The outer end of a track vehicle's drive shaft turns in a ball bearing. This part holds that bearing in the unit's side plate, shuts out mud from outside, and carries the middle of the track cover.

Datum: the plate's outer face, outward positive.

- Plate: 20 thick, bore 124, six M10 threads on a 150 circle, flat land 180 across.
- Bearing: 35 x 72 x 17, sealed, from -28 to -11. The shaft fixes it lengthwise, so its outer ring must be free to float.
- A shaft nut 52 across stands outside the bearing; the shaft ends at -1.
- Behind the bearing a spacer 84 across turns with the shaft. Its face is at -30, and the carrier must stay clear of it.
- The cover's inner face is at +56. One central M12 bolt holds it to this part; a second, 254 mm from the axis, holds it to the plate.
- Radial load on the bearing: 3 kN.

80 are needed a year.

Three jobs lie on one axis, so I turn one piece from 6061-T6 bar. Most of the slug becomes chips, but at 80 a year that is cheaper than a casting that needs the same turning afterwards.

A 4 mm spigot, 0.06 under the plate's bore, centres the carrier. A 10 mm flange, 176 across, takes the six screws. The bearing's seat and the spigot are cut in one chucking, so they run true to each other.

The bearing sits in an 84 mm nose with 6 mm walls, inside the plate's thickness and just behind it. The seat's shoulder is at -10.5, half a millimetre beyond the ring, so the shaft alone fixes the bearing lengthwise. Past it, a 64 mm recess clears the nut by 6 mm all round and the shaft's end by 3 mm.

The outside is closed, so mud has no way in there. A post tapers from 38 to 26 mm and ends at +56, with 24 mm of M12 thread for the cover.

CAD program (build123d, mm):

```python
"""Bearing carrier."""

import math
from functools import cache
from build123d import *

HULL_Y = 480  # half width
TRACK_Y = 655
PLATE_U = 80
COVER_U = 156
SIDE_T = 20
UNIT_Z = TRACK_Y - HULL_Y
SLEEVE_D = 124
BOSS_FLANGE = 176
BOSS_PCD = 150
SHAFT_ENDS = (-160, 274)
END_BEARING = (35, 72, 17)
END_BEARING_Z = 247
CARRIER_D, CARRIER_T, CARRIER_POST, CARRIER_THREAD = 84, 10, (38, 26), 24


def polar(r, degrees):
    return r * math.cos(math.radians(degrees)), r * math.sin(math.radians(degrees))


def ring(pcd, count, start=0):
    return [polar(pcd / 2, start + 360 * k / count) for k in range(count)]


def rounded(points):
    """The face inside a polygon of (x, y) or (x, y, corner radius)."""
    spots, bends = [Vector(*p[:2]) for p in points], []
    for k, point in enumerate(points):
        here, r = spots[k], point[2] if len(point) > 2 else 0
        back, ahead = (spots[k - 1] - here).normalized(), (spots[(k + 1) % len(spots)] - here).normalized()
        half = math.radians(back.get_angle(ahead)) / 2
        leg = r / math.tan(half)
        bends.append([here + back * leg, here + (back + ahead).normalized() * (r / math.sin(half) - r), here + ahead * leg] if r else [here])
    edges = []
    for bend, after in zip(bends, bends[1:] + bends[:1]):
        if len(bend) > 1:
            edges.append(Edge.make_three_point_arc(*bend))
        edges.append(Edge.make_line(bend[-1], after[0]))
    face = Face(Wire(edges))
    return face if face.normal_at().Z > 0 else -face


def half_section(*points):
    """The section of a round piece about z, from (diameter, z) or (diameter, z, corner radius)."""
    return Plane.XZ * rounded([(p[0] / 2, *p[1:]) for p in points])


def rims(part, *circles):
    """The round edges of a piece about z, by (diameter, z)."""
    return [e for e in part.edges().filter_by(GeomType.CIRCLE) if any(abs(2 * e.radius - d) < 0.005 and (e.arc_center - Vector(0, 0, z)).length < 0.005 for d, z in circles)]


@cache
def make_bearing_carrier():
    """Holds the shaft's end bearing in the outer side plate, and the cover on its boss. z = 0 is the plate's outer face."""
    face, d = UNIT_Z + PLATE_U + SIDE_T, SLEEVE_D - 0.06
    low, seat, room, top = END_BEARING_Z - face - 1, END_BEARING_Z + END_BEARING[2] - face + 0.5, SHAFT_ENDS[1] - face + 3, COVER_U - PLATE_U - SIDE_T
    bore, shoulder = END_BEARING[1], END_BEARING[1] - 8
    with BuildPart() as carrier:
        revolve(half_section((bore, low), (CARRIER_D, low), (CARRIER_D, -4), (d, -4), (d, 0), (BOSS_FLANGE, 0), (BOSS_FLANGE, CARRIER_T), (CARRIER_POST[0], CARRIER_T), (CARRIER_POST[1], top), (0, top),
                             (0, room), (shoulder, room), (shoulder, seat), (bore, seat)), Axis.Z)
        chamfer(rims(carrier, (bore, low), (CARRIER_D, low), (d, -4), (BOSS_FLANGE, CARRIER_T)), 1)
        with Locations((0, 0, top)):
            Hole(12 / 2, CARRIER_THREAD)  # M12
            Hole(10.2 / 2, CARRIER_THREAD + 6)
        with Locations(*ring(BOSS_PCD, 6)):
            Hole(11 / 2)
    return carrier.part


result = make_bearing_carrier()
```
